One side of a motor housing on a camera head has a spare flat with a cable opening. Cover it, and make room there for spare connectors and splices: at least 40 mm of clear depth, and a way for leads to come in from behind the housing.

Datum is the flat, on its centre line at the output end; z runs toward the output. The flat is 72 mm wide and goes from z = 0 back to −86. It has M6 threads, 11 mm deep, 28 mm either side of the centre line at z = −16 and z = −56, and a 10 mm cable hole at z = −69. Behind the housing a cover carries on level with the flat for 18 mm, then narrows. A turning flange starts at z = 1, so stay behind z = 0.

It faces the ground, and sees splashes and knocks but no load. Two a year.

Two a year suits powder printing in nylon: no tool, and a hollow shape costs nothing extra. The box is an open shell with 3 mm walls, so loose powder falls straight out.

It is 84 mm wide and 54 mm deep, which leaves 51 mm clear inside. It starts at z = 0 and runs back to −138, 52 mm past the housing. Where the rear cover narrows, that overhang leaves a gap through which leads enter. The outer part tapers in, mostly at the rear.

Two of the four threads, on a diagonal, are enough for a cover without load. Each screw sits in a 16 mm post. Its seat is only 6 mm above the flat, so short screws do, and a 12.6 mm bore lets washer and key in from outside.

The sides overhang the 72 mm flat, so this is a splash guard and no seal. Connectors inside must be sealed themselves.

The box hangs with its open side up, and water running down the housing drips in through the 3 mm gap on each side of the flat. With a closed outer wall, nothing would let it out below the rim, 51 mm above the box's floor, and it would stand round the connectors and splices. So the outer wall has two 6 mm drain holes on the centre line, at z = −15 and z = −100, close to the two ends of the floor.

The model, in CadQuery:

```python
"""Junction box."""

import cadquery as cq

COVER_WALL = 3
DRIVE_L = 86
PAD_SCREWS = [(y, z) for y in (-28, 28) for z in (-16, -56)]


def section(x, wide, z, r):
    """A rounded rectangle across the cover, x out from the flat."""
    return (
        cq.Sketch()
        .rect(wide, z[1] - z[0])
        .vertices()
        .fillet(r)
        .moved(cq.Location(cq.Vector(0, (z[0] + z[1]) / 2, x)))
    )


def pegs(d, points, start, length):
    return (
        cq.Workplane("YZ", origin=(start, 0, 0))
        .pushPoints(points)
        .circle(d / 2)
        .extrude(length)
    )


def pad_cover(depth, rows):
    """A hollow cover on the housing's spare flat: x runs out from the flat."""

    def shape(w):
        sections = [
            section(x - w * (x > 0), wide - 2 * w, (z[0] + w, z[1] - w), 9 - w)
            for x, wide, z in rows
        ]
        return cq.Workplane("YZ").placeSketch(*sections).loft(ruled=True)

    screws = [PAD_SCREWS[0], PAD_SCREWS[3]]
    return (
        shape(0)
        .cut(shape(COVER_WALL))
        .union(pegs(16, screws, 0, depth - 1))
        .cut(pegs(6.6, screws, 0, depth))
        .cut(pegs(12.6, screws, 6, depth))
    )


box = pad_cover(54, [(0, 84, (-DRIVE_L - 52, 0)), (30, 84, (-DRIVE_L - 52, 0)), (54, 76, (-DRIVE_L - 26, -3))])
box = box.cut(pegs(6, [(0, z) for z in (-15, -100)], 50, 5))  # drains: the outer wall hangs lowest

result = box
```
